Please design the slide that keeps a drive carrier's handle shut. Datum: middle of the carrier's face; x right, y inward.

It runs sideways at mid-height in housing slots 2.2 mm high, between x -32.6 and -9 and up to a steel sheet at y 22. The slots begin at y 13.75 left of x -28, at y 4.1 from x -14.6 to -11.8, and at y 19.05 beyond. Between x -28 and -14.6 they cross an open room, 11.9 high, that begins at y 1.5. The handle's catch comes in from the front; its edge is at x -12.9 and its holding face at y 6.4. It must push the slide aside and be caught by itself. Shut, it pulls forward with about 5 N.

To release, a button's rib, 0.9 thick at y 1.5, drafted to 0.73 at its end, with corners rounded to 0.3 there, and centred on x -21.3, moves inward 2.4 mm from y 11.3. The slide must then have gone 2 mm to the left.

A spring, 3.2 outside, 2.6 inside and 8 long as fitted, pushes it right from a housing wall at x -28; its axis is at y 17.2. It should stay in place while the slide is fitted. V-0 is wanted. Make 200,000 a year, for 500 swaps each.

Everything this piece does is sliding: in its slots, on the button's rib and over the catch. Acetal suits that without grease. It does not reach V-0; I accept the shortfall for a piece under 1 g that is shut inside the housing.

It is a flat moulding 2 mm thick, 0.2 less than the slots. The ramp follows from the two travels: 2 mm across for 2.4 mm in, which is 40°. The nose ends at x -11.8 and so bites 1.1 mm behind the catch; the 2 mm of travel clears it by 0.9. Its front is slanted, so that the catch pushes it aside on closing.

A window holds the spring squeezed to about 8 mm on a short post during fitting. The spring is thicker than the slide, so its end stands out above and below and bears on the housing wall.

CAD program (FreeCAD, mm):

```python
"""Latch. A flat slide: the button's rib pushes its ramp to the left and draws its nose off the lever's catch"""

from math import radians, tan
import FreeCAD as App
import Part
from FreeCAD import Vector

DRAFT = 0.5
PLAY = 0.1
SLOPE = tan(radians(DRAFT))
BACK_Y = 22
MOUTH_Y = 7.7
FACE_T = 1.5
BUTTON_ROOM = (-27.95, -14.65)
CATCH_X, CATCH_Y, LAND = -12.9, 6.4, 0.3
BUTTON_X = -21.3
STROKE, TRAVEL = 2.4, 2  # of the button and of the latch, so that the ramp lies at 40 degrees
WALL = 1.2
RIB_T = 0.9
RIB_R = 0.3
LATCH_T, LATCH_PLAY, BAR, BAR_Y, NOSE_X, NOSE_Y, NOSE_ARM = 2, 0.2, (-30.2, -9), 19.1, -11.8, 4.3, -15.8
RAMP_Y, RAMP, FRAME_Y = 11.3, 2.4, 13.8
SPRING_D = 3.2
SPRING_L = 8
SPRING_Y = 17.2
POST_L = 4
SPRING_X = BUTTON_ROOM[0] - (SPRING_Y - SPRING_D / 2 - FACE_T) * SLOPE

shoulder, catch, rear = SPRING_X + SPRING_L, CATCH_Y - PLAY / 2, BACK_Y - LATCH_PLAY + PLAY / 2
along = Vector(TRAVEL, STROKE, 0)
along.normalize()
touch = Vector(BUTTON_X - RIB_T / 2 + (RAMP_Y - FACE_T) * SLOPE + RIB_R * (1 - along.y), RAMP_Y - RIB_R * (1 - along.x), 0)
foot, head = [touch + along * (reach / along.y) for reach in (-RAMP / 2, RAMP + 2 * PLAY)]
horn, neck = foot.x - 2 * WALL, CATCH_X - 3 * PLAY

outline = [
    (BAR[0], rear), (BAR[0], FRAME_Y), (horn, FRAME_Y), (horn, foot.y), (foot.x, foot.y), (head.x, head.y),
    (NOSE_ARM, head.y), (NOSE_ARM, NOSE_Y), (neck, NOSE_Y), (NOSE_X, catch - LAND), (NOSE_X, catch), (neck, catch),
    (neck, MOUTH_Y + WALL), (NOSE_X, MOUTH_Y + 2 * WALL), (NOSE_X, BAR_Y), (BAR[1], BAR_Y), (BAR[1], rear),
]
points = [Vector(x, y, -LATCH_T / 2) for x, y in outline]
latch = Part.Face(Part.makePolygon(points + points[:1])).extrude(Vector(0, 0, LATCH_T))
corners = [
    e for e in latch.Edges
    if abs(e.Vertexes[0].Z - e.Vertexes[-1].Z) > PLAY
    and e.CenterOfMass.y > RAMP_Y
    and abs(e.CenterOfMass.x - NOSE_X) > PLAY
]
latch = latch.makeFillet(LAND, corners)

# A window keeps the spring squeezed until its end, which stands out above and below, bears on the bezel's wall
window_w = SPRING_D + 4 * PLAY
window = Part.makeBox(
    SPRING_L + PLAY, window_w, 2 * LATCH_T, Vector(shoulder - SPRING_L - PLAY, SPRING_Y - window_w / 2, -LATCH_T)
)
post = Part.makeCylinder(LATCH_T / 2 - PLAY / 2, POST_L, Vector(shoulder, SPRING_Y, 0), Vector(-1, 0, 0))

result = latch.cut(window).fuse(post).removeSplitter()
Part.show(result)
```
